This cover closes the lower front of a facade robot's body over the battery and radio leads, and must come off by hand for each battery change, outdoors in dry weather; 30 are needed a year. Take x = 0 at the body's middle, y = 0 at its bottom face and z = 0 at its front edge, with z outward: the body is 240 mm wide, a front panel fills z = 0 to 2 above y = 194.8, and the 2 mm bottom panel has two 3.4 mm holes at x = ±74, z = -6 for M3 x 6 thumb screws from below. Two antenna feet of 23.2 mm radius stand in the lower corners, centred at x = ±110, y = 17, and leads bulge out to z = 23 behind the cover's middle.

Leads reaching z = 23 set the height: the cover rises to 29 mm with a 3 mm wall, which leaves 3 mm of air. I print it in PA12 and paint it, since 30 a year won't pay for a mould and the tongue and tabs come in the same piece.

A tongue 148 mm wide and 2.6 mm thick slips 7 mm behind the front panel, with 0.4 mm of play, and holds the top edge without screws. At the bottom, two tabs stand on the inside of the bottom panel. Their 4 mm holes take threaded inserts for the thumb screws, so the cover tilts out once two screws are undone.

The corners are cut away to a 24 mm radius, 0.8 mm clear of the antenna feet, and a wall follows each cut. The four sides slope inward to the front face. Eight grooves and a scoop are 1.5 mm deep, which leaves about half the wall.

The model, in CadQuery:

```python
"""Cover. Here y = 0 is the body's top face, 390 mm above the brief's y = 0; x and z are the brief's."""

import cadquery as cq

WIDTH = 240
HEIGHT = 390
SHEET = 2
SEAM = 196  # from the top to the yellow cover
PANEL_GAP = 0.4
COVER_H, COVER_RISE, COVER_WALL, COVER_EDGE = HEIGHT - SEAM, 29, 3, 2
COVER_BEVEL_SIDE, COVER_BEVEL_TOP, COVER_BEVEL_LOW = 23, 26, 21
GROOVE_PITCH, GROOVE_L, GROOVE_W, GROOVE_DEPTH, GROOVE_Z = 20, 60, 4.5, 1.5, -295
SCOOP_L, SCOOP_W = 32, 7
COVER_SCREW_X, COVER_SCREW_Y = 74, 8
NOTCH_X, NOTCH_Z, NOTCH_R = 110, -373, 24
SIDES = (-1, 1)


def cover_form(inset):
    """The cover's bevelled form, less a wall of that thickness."""
    top, low, lean = -SEAM, -HEIGHT, 1.3 * inset
    width, height = WIDTH - 2 * lean, COVER_H - 2 * lean
    middle = (top + low) / 2
    form = (
        cq.Workplane("XY")
        .moveTo(0, middle)
        .rect(width, height)
        .workplane(offset=SHEET, origin=(0, 0, 0))
        .moveTo(0, middle)
        .rect(width, height)
        .workplane(offset=COVER_RISE - SHEET, origin=(0, 0, 0))
        .moveTo(0, middle + (COVER_BEVEL_LOW - COVER_BEVEL_TOP) / 2)
        .rect(width - 2 * COVER_BEVEL_SIDE, height - COVER_BEVEL_TOP - COVER_BEVEL_LOW)
        .loft(ruled=True)
    )
    if inset:
        form = form.intersect(
            cq.Workplane("XY").box(2 * WIDTH, 2 * HEIGHT, COVER_RISE - inset, centered=(True, True, False))
        )
    else:
        form = form.edges().filter(lambda e: e.Center().z > 2 * SHEET).fillet(COVER_EDGE)
    notches = (
        cq.Workplane("XY")
        .pushPoints([(s * NOTCH_X, NOTCH_Z) for s in SIDES])
        .circle(NOTCH_R + inset)
        .extrude(2 * COVER_RISE, both=True)
    )
    return form.cut(notches)


outside, inside = cover_form(0), cover_form(COVER_WALL)
bevel = cq.Vector(0, SHEET - COVER_RISE, COVER_BEVEL_LOW).normalized()

grooves = (
    cq.Workplane("XY", origin=(0, 0, COVER_RISE))
    .pushPoints([(s * k * GROOVE_PITCH, GROOVE_Z) for s in SIDES for k in (1, 2, 3, 4)])
    .slot2D(GROOVE_L, GROOVE_W, 90)
    .extrude(-GROOVE_DEPTH)
)
scoop = (
    cq.Workplane(cq.Plane((0, COVER_BEVEL_LOW / 2 - HEIGHT, (COVER_RISE + SHEET) / 2), (1, 0, 0), bevel))
    .slot2D(SCOOP_L, SCOOP_W)
    .extrude(-GROOVE_DEPTH)
)

# a tongue under the front panel
tongue = (
    cq.Workplane("YZ")
    .polyline([
        (-SEAM - 7, -3),
        (-SEAM + 8, -3),
        (-SEAM + 8, -PANEL_GAP),
        (-SEAM - 0.5, -PANEL_GAP),
        (-SEAM - 0.5, SHEET),
        (-SEAM - 7, SHEET),
    ])
    .close()
    .extrude(COVER_SCREW_X, both=True)
)

# tabs with inserts
tabs = (
    cq.Workplane("XY", origin=(0, SHEET - HEIGHT, SHEET - COVER_SCREW_Y - 5))
    .pushPoints([(s * COVER_SCREW_X, 0) for s in SIDES])
    .box(10, 7, COVER_SCREW_Y + 6, centered=(True, False, False))
)
bores = (
    cq.Workplane("XZ", origin=(0, SHEET - HEIGHT, SHEET - COVER_SCREW_Y))
    .pushPoints([(s * COVER_SCREW_X, 0) for s in SIDES])
    .circle(4 / 2)
    .extrude(-8)
)

result = outside.cut(inside).cut(grooves).cut(scoop).union(tongue).union(tabs).cut(bores)
```
